A small shaft takes the drive from a bevel pinion to the indexing arm that swings a prosthetic thumb. Measure along it from the outer face of the first wall.

It runs in bronze bushes, 4.05 mm in bore once fitted, in walls from 0 to 4 mm and from 21.3 to 25.3 mm. The arm sits between them and is fixed by a 1.5 mm spring pin straight through its hub, at 16.65 mm. The pinion is bought and pressed on from the far end, with its back at 25.55 mm. Its 3.97 mm bore is 4.7 mm long and has two flats, 3.18 mm apart.

Timing matters: seen from the pinion's end, the pin's axis lies 35.7 degrees anticlockwise from the normal of the flats. Peak torque is 1.67 N m. One per hand, 100 hands a year.

The arm and both bushes have to slide over this shaft, so I keep it one diameter from end to end, 3.99 mm, without collars. It is turned from 42CrMo4 and 30.55 mm long, from the outer face of the first wall to the end of the pinion's seat.

The full round carries 16 × 1,670 / (π × 3.99³) = 134 MPa of shear. The cross hole takes more than a third of the width and raises that locally well above the average, so the shaft is hardened to 48 HRC. It is ground along its whole length afterwards, which also gives the bushes a hard, smooth journal.

Two flats, 3.2 mm apart over the last 5 mm, take the pinion's torque; a key would weaken so thin a shaft further. The cross hole is drilled in a jig, set at its angle to the flats before hardening, so the fitter has no angle to set between arm and pinion.

The part in FreeCAD (millimetres):

```python
"""Geneva shaft, along z, with the pinion's end toward +z. The outer face of the first wall lies at z = -14.1."""

import math

import FreeCAD as App
import Part
from FreeCAD import Vector

END_PLAY = 0.05
LEAD_IN = 0.3
KNUCKLE_Z, FAN = 33, 4
ROW_ANGLE, INDEX_AT = 5, (35.2, 107.3)
BENT = {"index": 46, "middle": 34, "ring": 34, "little": 26}
GEAR_PIN_D = 1.5
SHAFT_Z = 30.7
CRANK_CENTRES = 31.8
CRANK_R = 6.2
CONROD_L = 30.4
ROCKER = (7.1, 62)  # the rod meets it at 40 degrees or more
BEVEL_FLAT = 1.6
BEVEL_TEETH = {"gear": 24, "pinion": 16}
BEVEL_BACK = {"gear": 10, "pinion": 12}
THUMB_PIVOT = (22.9, 52.7, 53.5)
SWING_Z = 38.1
SHAFT_D = 4  # of the swing and Geneva shafts
JOURNAL_D = SHAFT_D - 0.01
GENEVA_CENTRES = 16
GENEVA_T = 3
CARRIER_HALF = 4.2
DRIVER_HUB_D = 7.4
NEAR_WALL = (-14.1, -10.1)
FAR_WALL = (7.2, 11.2)
SWING_FLANGE_T = 0.6


def polar(r, angle):
    return complex(r * math.cos(math.radians(angle)), r * math.sin(math.radians(angle)))


def xy(point):
    return (point.real, point.imag)


def heading(point):
    return math.degrees(math.atan2(point.imag, point.real))


def arm_angle(pivot, arm, far, rod, side):
    """The angle of an arm about pivot whose end a rod joins to the point far."""
    d = far - pivot
    return heading(d) + side * math.degrees(math.acos((arm**2 + abs(d) ** 2 - rod**2) / (2 * arm * abs(d))))


DROP = KNUCKLE_Z - SHAFT_Z
KNUCKLE = {"index": App.Placement(Vector(*INDEX_AT, KNUCKLE_Z), App.Rotation(Vector(0, 0, 1), ROW_ANGLE - 2 * FAN))}
CRANK_AT = complex(-math.sqrt(CRANK_CENTRES**2 - DROP**2), -DROP)
CRANK = KNUCKLE["index"] * App.Placement(Vector(0, *xy(CRANK_AT)), App.Rotation())
ROCKER_AT = polar(ROCKER[0], ROCKER[1] + BENT["index"])
CRANK_ANGLE = arm_angle(CRANK_AT, CRANK_R, ROCKER_AT, CONROD_L, 1)
ROCKER_OPEN = arm_angle(0, ROCKER[0], CRANK_AT, CRANK_R + CONROD_L, -1)
DEAD_POINT = heading(polar(ROCKER[0], ROCKER_OPEN) - CRANK_AT) - CRANK_ANGLE
BEVEL_RATIO = BEVEL_TEETH["gear"] / BEVEL_TEETH["pinion"]
BEVEL_PINION_ANGLE = 180 + 180 / BEVEL_TEETH["pinion"] + BEVEL_RATIO * (180 - CRANK_ANGLE)
PIVOT_SEEN = CRANK.inverse().multVec(Vector(*THUMB_PIVOT))  # from the crank shaft
GENEVA_DIP = math.degrees(math.asin((SWING_Z - SHAFT_Z) / GENEVA_CENTRES))
APEX_Y = -PIVOT_SEEN.y
GENEVA_Y = -CARRIER_HALF - GENEVA_T
DRIVER_ANGLE = 180 + GENEVA_DIP + BEVEL_RATIO * DEAD_POINT  # mid-swing falls on the index's dead point
HUB_END = FAR_WALL[0] - SWING_FLANGE_T - END_PLAY
DRIVER_END = HUB_END - GENEVA_Y
DRIVER_PIN_AT = DRIVER_END - 4


def turn(profile):
    """Revolves a profile of (diameter, z) about z."""
    points = [Vector(d / 2, 0, z) for d, z in profile]
    face = Part.Face(Part.makePolygon(points + points[:1]))
    return face.revolve(Vector(0, 0, 0), Vector(0, 0, 1), 360)


def rod_profile(d, start, end, edge=LEAD_IN):
    return [(0, start), (d - 2 * edge, start), (d, start + edge), (d, end - edge), (d - 2 * edge, end), (0, end)]


def cross_hole(z, angle=0):
    along = Vector(*xy(polar(1, angle)), 0)
    return Part.makeCylinder(GEAR_PIN_D / 2, 2 * DRIVER_HUB_D, Vector(0, 0, z) - along * DRIVER_HUB_D, along)


BEVEL_SEAT = (APEX_Y - BEVEL_BACK["pinion"], APEX_Y - BEVEL_BACK["pinion"] + 5)
GENEVA_SHAFT_PROFILE = rod_profile(JOURNAL_D, NEAR_WALL[0], BEVEL_SEAT[1])
GENEVA_TIMING = DRIVER_ANGLE + 90 - BEVEL_PINION_ANGLE

shaft = turn(GENEVA_SHAFT_PROFILE)
for x in (-SHAFT_D, BEVEL_FLAT):
    shaft = shaft.cut(Part.makeBox(SHAFT_D - BEVEL_FLAT, 2 * SHAFT_D, BEVEL_SEAT[1] - BEVEL_SEAT[0],
                                   Vector(x, -SHAFT_D, BEVEL_SEAT[0])))
shaft = shaft.cut(cross_hole(GENEVA_Y + DRIVER_PIN_AT, GENEVA_TIMING))

result = shaft.removeSplitter()
Part.show(result)
```
